Two M8 bolts, 84 mm apart, hold the front of a drone's wing down on its fuselage, and this part is what they screw into. They come from above through bushes 18 mm across that stand on its upper face, and reach 12 mm below that face. The part passes their pull to the rear face of a 6 mm plywood frame, which lies 10 mm ahead of the bolts' line. In a 4 g gust, with a factor of 1.5, each bolt pulls up with about 710 N. A fuel valve lies 17 mm below the upper face. The wing comes off often for transport, and we build 40 aircraft a year.

Plywood can't hold an M8 thread that is undone so often, so the threads go into metal. A plain length of 20 × 15 mm 6061-T6 flat bar, sawn to 140 mm, needs only 1 mm milled off its thickness, drilling and tapping. But bare aluminium threads wear too when a steel bolt is undone so often, so the two bolt holes are tapped 9.6 mm across for stainless wire thread inserts, M8 × 12 mm long.

The 20 mm width puts the bolts on its middle and carries the whole 18 mm bush. The 14 mm height holds the whole insert, set about 1 mm below the face, gives the bolt about 11 mm of thread in it, and stays 3 mm above the valve.

Four M5 screws from the front hold it to the frame, at 22 and 62 mm from the centre, so one stands 20 mm each side of each bolt. Between them 710 N bends the bar by 710 × 40/4 = 7.1 N m. At the 9.6 mm thread that an insert needs, that is 21 MPa. Each M5 takes about 355 N in shear. The bolts pull 10 mm behind the frame, so 7.1 N m a bolt also tips the bar about its upper front edge, 7 mm above the screws. If the screws alone hold that, each is pulled by about 7100/(2 × 7) = 510 N too, which an M5 bears with ease. Their threads are 12 mm deep and pass clear of the inserts' holes.

CAD program (FreeCAD, mm):

```python
"""Front beam."""

import FreeCAD as App
import Part
from FreeCAD import Vector

BOLT_X = 42
BEAM_W, BEAM_H = 20, 14
FRONT_BEAM_L = 140
FRONT_BEAM_SCREWS = (-62, -22, 22, 62)

BEAM_THREAD = 12
WIRE_INSERT_D = 9.6  # across the tapped thread that takes an M8 wire thread insert, 12 long


def make_beam(length, bolts, screws, side):
    """Tapped for the wing bolts' M8 wire thread inserts, and M5 from the side that lies on its frame."""
    beam = Part.makeBox(length, BEAM_W, BEAM_H, Vector(-length / 2, -BEAM_W / 2, -BEAM_H))
    holes = [Part.makeCylinder(WIRE_INSERT_D / 2, BEAM_H + 2, Vector(x, 0, -BEAM_H - 1)) for x in bolts]
    holes += [
        Part.makeCylinder(5 / 2, BEAM_THREAD, Vector(x, side * BEAM_W / 2, -BEAM_H / 2), Vector(0, -side, 0))
        for x in screws
    ]
    return beam.cut(holes)


FRONT_BEAM = (FRONT_BEAM_L, (-BOLT_X, BOLT_X), FRONT_BEAM_SCREWS, -1)

result = make_beam(*FRONT_BEAM)
Part.show(result)
```
